At dusk the pilot of a mini quadcopter finds its nose by two lit eyes. This part is the coloured window that joins them.
- The nose is a curve of 47 mm radius about an upright axis, leaning back 3° as it rises. Upper and lower shells are 1.1 mm thick and meet at the eyes' centre height.
- Their shared opening has two eyes, 12 wide and 8 high, at 16.5 mm each side of the centreline, and a bridge 3 mm high between them.
- Behind each eye's centre a 3 mm lamp points straight ahead. Its base is 5.2 mm behind the nose's surface and its domed tip reaches that surface. The lamp's foot is 3.8 mm across and 1 mm long.
- The part must go in before the upper shell closes, and must not fall out forward afterwards.
- Knocks on the nose are normal.
- Yearly need: 500,000.

Light has to pass and the nose takes knocks, so I mould the band in blue polycarbonate, which is tougher than acrylic. It is drawn forward, and the parting follows the nose's curve.

The outline is 0.125 mm smaller than the opening all round. The front stands 0.3 mm proud of the nose's curve, and the band is 1.7 mm thick. The opening alone wouldn't stop it from sliding out forward, so a flange 16 mm wide rises behind the bridge, to 2.7 mm above its centre, and bears on the inside of the upper shell. Closing that shell keeps the band from coming out, without glue or screws. That doesn't stop it from being pushed in, though: with only the lamps' feet behind the sleeves' ends, a knock on the band would land on the lamps and the board they are soldered to. So I ask the lower shell's designer for an upright rib 1.5 mm thick at 12 mm each side of the centreline, reaching 2.5 mm above the eyes' centre and ending 0.1 mm behind the band. Sleeves that touched the lamps' feet would still pass on the knock before the ribs took it, so each sleeve ends 0.4 mm in front of its lamp's foot. When the band lands on the ribs, 0.3 mm of that is left.

Each eye has a sleeve with a 3.2 mm hole that centres the lamp. From the start of the dome the hole flares to a small reflector, open at the front. White light leaves directly, while the blue material round it glows. The sleeve is 6.4 mm across at its rear end, which leaves about 0.64 mm of its wall beside the flare where it meets the band on the side toward the bridge. At 5.4 mm only about 0.25 mm would be left there, too thin to mould reliably.

The part in build123d (millimetres):

```python
"""Nose band, drawn where it sits in the aircraft: the nose points to -y and z is up. The centreline is x = 0, the eyes' centres lie at z = 39.2 and the axis of the nose's curve at y = -15."""

import math
from build123d import *

WALL = 1.1  # body shells
DRAFT = 1.0
PLAY = 0.25  # moulded running fits, on the diameter
NOSE_R, NOSE_CENTRE, NOSE_LEAN = 47, -15, 3
EYE_X = 16.5
EYE_Z = 39.2
EYE_W = 12
EYE_H = 8
BRIDGE_H = 3
LIGHT_Y = -53.8
CUT = Mode.SUBTRACT


def tan(angle):
    return math.tan(math.radians(angle))


def rect(x0, y0, x1, y1):
    return [(x0, y0), (x1, y0), (x1, y1), (x0, y1)]


def inset(points, by):
    """An outline moved inward, with mitred corners."""
    corners = [Vector(*p) for p in points]
    sense = math.copysign(1, sum(a.cross(b).Z for a, b in zip(corners, corners[1:] + corners[:1])))
    moved = []
    for a, b, c in zip(corners[-1:] + corners[:-1], corners, corners[1:] + corners[:1]):
        m, n = (Vector(-d.Y, d.X).normalized() * sense for d in (b - a, c - b))
        p = b + (m + n) * (by / (1 + m.dot(n)))
        moved.append((p.X, p.Y))
    return moved


def prism(points, root, tip, draft=DRAFT, plane=Plane.XY):
    """An outline at the level root, drawn out to the level tip and narrowing on the way."""
    ends = ((points, root), (inset(points, abs(tip - root) * tan(draft)), tip))
    return Solid.make_loft([plane * Wire.make_polygon([(x, y, z) for x, y in outline]) for outline, z in ends], ruled=True)


def post(at, d, root, tip, draft=DRAFT):
    """A round boss or core pin, d across at the level root."""
    plane, height = Plane((at[0], at[1], root), z_dir=(0, 0, math.copysign(1, tip - root))), abs(tip - root)
    return Solid.make_cone(d / 2, d / 2 - height * tan(draft), height, plane) if draft else Solid.make_cylinder(d / 2, height, plane)


def turned(profile, at=(0, 0)):
    """A profile (r, z) revolved about an upright axis."""
    return Solid.revolve(Face(Wire.make_polygon([(at[0] + r, at[1], z) for r, z in profile])), 360, Axis((*at, 0), (0, 0, 1)))


def nose_cone(wall, high=56):
    """All that lies behind the curved face of the nose."""
    radius = lambda z: NOSE_R - wall - (z - EYE_Z) * tan(NOSE_LEAN)
    return turned([(0, 10), (radius(10), 10), (radius(high), high), (0, high)], (0, NOSE_CENTRE))


def band_outline(grow):
    """The nose band seen from the front: two eyes and the bridge between them."""
    a, b, waist = EYE_W / 2 + grow, EYE_H / 2 + grow, BRIDGE_H / 2 + grow
    edges = []
    for sx, sz in ((1, 1), (1, -1), (-1, 1), (-1, -1)):
        at = lambda x, z: Vector(sx * x, 0, EYE_Z + sz * z)
        edges += [Edge.make_bezier(at(0, waist), at(9, waist), at(EYE_X - 6, b), at(EYE_X, b)), Edge.make_bezier(at(EYE_X, b), at(EYE_X + 0.55 * a, b), at(EYE_X + a, 0.55 * b), at(EYE_X + a, 0))]
    return Wire(edges)


def band_prism(grow, front, back):
    """The band's outline drawn along y."""
    return Solid.extrude(Pos(0, front, 0) * Face(band_outline(grow)), (0, back - front, 0))


lamp = Plane((EYE_X, LIGHT_Y, EYE_Z), x_dir=(1, 0, 0), z_dir=(0, -1, 0))
with BuildPart() as band:
    add(band_prism(-PLAY / 2, -66, -52) & nose_cone(-0.3))
    add(nose_cone(WALL + 0.3), mode=CUT)
    # The flange behind the bridge keeps it from falling out forward
    add(prism(rect(-8, EYE_Z, 8, EYE_Z + 2.7), 56, 64, 0, Plane.XZ) & nose_cone(WALL + 0.02).cut(nose_cone(WALL + 1.1)))
    split(bisect_by=Plane.YZ)
    add(lamp * post((0, 0), 6.4, 1.4, 6, -DRAFT) & nose_cone(0.5))  # the sleeve ends 0.4 in front of the lamp's foot, so that a knock doesn't reach it
    add(lamp * turned([(0, 0), (1.6, 0), (1.6, 3.7), (2.1, 3.8), (3.6, 7.2), (0, 7.2)]), mode=CUT)  # the lamp's hole and reflector
    mirror(about=Plane.YZ)

result = band.part
```
